The upper thigh cuff of an exoskeleton hangs on the link beside the leg. This bracket reaches from the link round to the back of the thigh.

Datum: the middle of the thigh's rear; x toward the link, y forward.
- The cuff's shell ends at y = −7 mm. Two M6 screws hold it at x = ±10 mm.
- The cuff's band reaches x = 69 mm; leave 5 mm beside it for a flap and screw heads.
- The link's inner face is at x = 80 mm, with M5 threads at y = 45.7 and 90.3 mm.
- The cuff must also sit 9 mm further forward or back.
- Peak load: 721 N along y at the middle of the rear, each way.
- One piece for both legs. 200 a year.

This is a cantilever bent round a corner. The load stands 77 mm from the middle of the side leg: 721 N × 77 mm = 55.5 N m. A strip 42 mm high and 6 mm thick takes it with 254 MPa at the screw holes. Aluminium 7075-T6 yields near 500 MPa, and the strip fills the 6 mm between the flap's room and the link.

It is laser-cut from soft sheet, temper O, and bent once over a radius tool, to 36 mm inside. That is six times the thickness; in T6 a strip this thick needs about eight times, or 48 mm, and is likely to crack at 36 mm. So it is hardened to T6 only after bending, by solution treatment, quench and ageing, and trued right after the quench. First pieces are checked for cracks.

The rear flat runs 20 mm past the middle and has two 6.6 mm holes. The side leg has six 5.5 mm holes, three for each thread at 9 mm pitch, which give the settings; they are drilled after bending. Above and below its middle the piece is alike, so it turns over for the other leg.

The part in build123d (millimetres):

```python
"""Upper bracket."""

from collections import namedtuple
from build123d import *

PLAY = 0.1  # round a sliding bar, each side
REAM_ROOM = 1
PITCH = {2: 0.4, 3: 0.5, 4: 0.7, 5: 0.8, 6: 1, 8: 1, 20: 1.5}  # M8 and M20 are fine threads
CLEAR = {3: 3.4, 4: 4.5, 5: 5.5, 6: 6.6}


def pairs(x, ys):
    return [(side * x, y) for y in ys for side in (-1, 1)]


BAR_W = 35
LINK_W = 54
CHANNEL_W = BAR_W + 2 * PLAY
RAIL_X = (LINK_W + CHANNEL_W) / 4
EYE_PITCH = 18
Strap = namedtuple("Strap", "run t high out corner back holes eye window", defaults=(0, 0, None, (), 0, False))
BINDING_SEAM = 1  # where a binding's two ends meet
RIM = 5
RIVET_HOLE = 4.1
BRACKET_T = 6
BRACKET_R = 36
SHELL_T = 4
BAND_T = 3
CUFF_GAP = 5  # beside a thigh band, for its flap and the heads of the bracket's screws


def bound(strap):
    """A pad's cloth and the binding round it."""
    trim = lambda run: run and [*run[:-1], run[-1] - RIM]
    cloth = strap._replace(run=trim(strap.run), back=trim(strap.back), high=strap.high - 2 * RIM, corner=strap.corner - RIM)
    return cloth, strap._replace(holes=(), window=True)


def cuff_bracket(half, rear, front, high):
    """From behind the thigh round to the link's inner face."""
    reach = BAND_T + SHELL_T
    return Strap([half + BAND_T + CUFF_GAP - BRACKET_R, (BRACKET_R - reach, 90), rear + reach - BRACKET_R + front], BRACKET_T, high, reach, 6, [20],
                 [(x, z, CLEAR[6]) for x, z, _ in CUFF_NUTS])


BELT_DEEP = 244
SLEEVE_HOLE = 9.2
CUFF_NUTS = [(x, z, SLEEVE_HOLE) for x, z in pairs(10, (0,))]  # the flanges of two sleeve nuts clamp a band to its shell
UPPER_HALF = 66
UPPER_REAR = 68
UPPER_DOWN = 190
CUFF_SHIFT = 9  # spare holes in its bracket set a cuff this far forward or back
UPPER_SCREWS = pairs(RAIL_X, (-UPPER_DOWN,))
UPPER_BRACKET = cuff_bracket(UPPER_HALF, UPPER_REAR, 42, high=42)
DOWN = (Align.CENTER, Align.CENTER, Align.MAX)


def block(x, y, z, mode=Mode.ADD):
    """A box between the limits on each axis."""
    with Locations([(min(x), min(y), min(z))]):
        Box(*(abs(b - a) for a, b in (x, y, z)), align=Align.MIN, mode=mode)


def slab(face, z0, z1, mode=Mode.ADD):
    extrude(Pos(0, 0, z0) * face, amount=z1 - z0, dir=(0, 0, 1), mode=mode)


def about(size, middle=0):
    return middle - size / 2, middle + size / 2


def facing(at, way):
    """A place on a face, with its z pointing out of the face."""
    return Location(Plane(at, z_dir=way))


def bored(mouths, d, depth):
    with Locations(*mouths):
        Cylinder(d / 2, depth, align=DOWN, mode=Mode.SUBTRACT)


def run_out(m):
    """How much deeper than its thread a blind hole is drilled."""
    return 3 * PITCH[m]


def tapped(mouths, m, depth):
    bored(mouths, m - PITCH[m], depth + run_out(m))
    bored(mouths, m, depth)


Holes = namedtuple("Holes", "kind mouths d depth sink", defaults=(0,))


def drilled(*sets):
    for kind, mouths, d, depth, sink in sets:
        (tapped if kind == "blind tap" else bored)(mouths, d, depth)
        if kind == "blind":
            with Locations(*[mouth * Pos(0, 0, -depth) for mouth in mouths]):
                Cone(0, d / 2, 0.3 * d, align=DOWN, mode=Mode.SUBTRACT)
        if kind == "blind ream":
            bored(mouths, reamer_pilot(d), depth + REAM_ROOM)
        if sink:
            sunk(mouths, sink)


def reamer_pilot(d):
    return d - 0.25 if d > 13 else round(d - 0.2, 1)


def sunk(mouths, d):
    """Cones of 90 degrees, d wide at the face: countersinks and lead-ins."""
    with Locations(*mouths):
        Cone(max(d / 2 - 4, 0.5), d / 2, min(4, d / 2 - 0.5), align=DOWN, mode=Mode.SUBTRACT)


def course(run, out):
    """The lines and arcs of a run, seen from above."""
    at, way, edges = Vector(0, -out), Vector(1, 0), []
    for step in run:
        if isinstance(step, tuple):
            centre = at + way.rotate(Axis.Z, 90) * (step[0] + out)
            edges.append(Edge.make_tangent_arc(at, way, centre + (at - centre).rotate(Axis.Z, step[1])))
        else:
            edges.append(Edge.make_line(at, at + way * step))
        at, way = edges[-1] @ 1, edges[-1] % 1
    return edges


def strap_blank(strap):
    """A strap without its holes."""
    def side(out):
        return [e.mirror(Plane.YZ) for e in course(strap.back or strap.run, out)], course(strap.run, out)

    inner, outer = side(strap.out), side(strap.out + strap.t)
    ends = [Edge.make_line(a[-1] @ 1, b[-1] @ 1) for a, b in zip(inner, outer)]
    with BuildPart() as blank:
        slab(Face(Wire([*inner[0], *inner[1], *outer[0], *outer[1], *ends])), *about(strap.high))
        if strap.corner:
            tips = [end.center() + Vector(0, 0, z) for end in ends for z in about(strap.high)]
            fillet([blank.edges().sort_by_distance(tip)[0] for tip in tips], strap.corner)
    return blank.part


def rolled(strap):
    """A flat blank laid round its run."""
    with BuildPart() as piece:
        add(strap_blank(strap))
        if strap.window:
            add(strap_blank(bound(strap)[0]._replace(out=strap.out - 1, t=strap.t + 2)), mode=Mode.SUBTRACT)
            block((0, BELT_DEEP), about(2 * BELT_DEEP), about(BINDING_SEAM), Mode.SUBTRACT)
        for x, z, d in strap.holes:
            bored([facing((x, -strap.out, z), (0, 1, 0))], d, strap.t)
        if strap.eye:
            with Locations(*[facing((0, loop_depth(strap), z), (1, 0, 0)) for z in about(EYE_PITCH)]):
                Hole(RIVET_HOLE / 2)
    return piece.part


def loop_depth(strap):
    """From the crown of a foot loop to its rivets."""
    return strap.run[1][0] + strap.run[2] - strap.eye


def bracket_holes(half, rear, screws):
    ys = sorted({rear + x + shift for x, _ in screws for shift in (-CUFF_SHIFT, 0, CUFF_SHIFT)})
    return Holes("drill", [facing((half + BAND_T + CUFF_GAP + BRACKET_T, y, 0), (1, 0, 0)) for y in ys], CLEAR[5], BRACKET_T)


UPPER_BRACKET_HOLES = bracket_holes(UPPER_HALF, UPPER_REAR, UPPER_SCREWS)
strap = UPPER_BRACKET
screw_holes = UPPER_BRACKET_HOLES

with BuildPart() as bracket:
    add(rolled(strap))
    drilled(screw_holes)

result = bracket.part
```
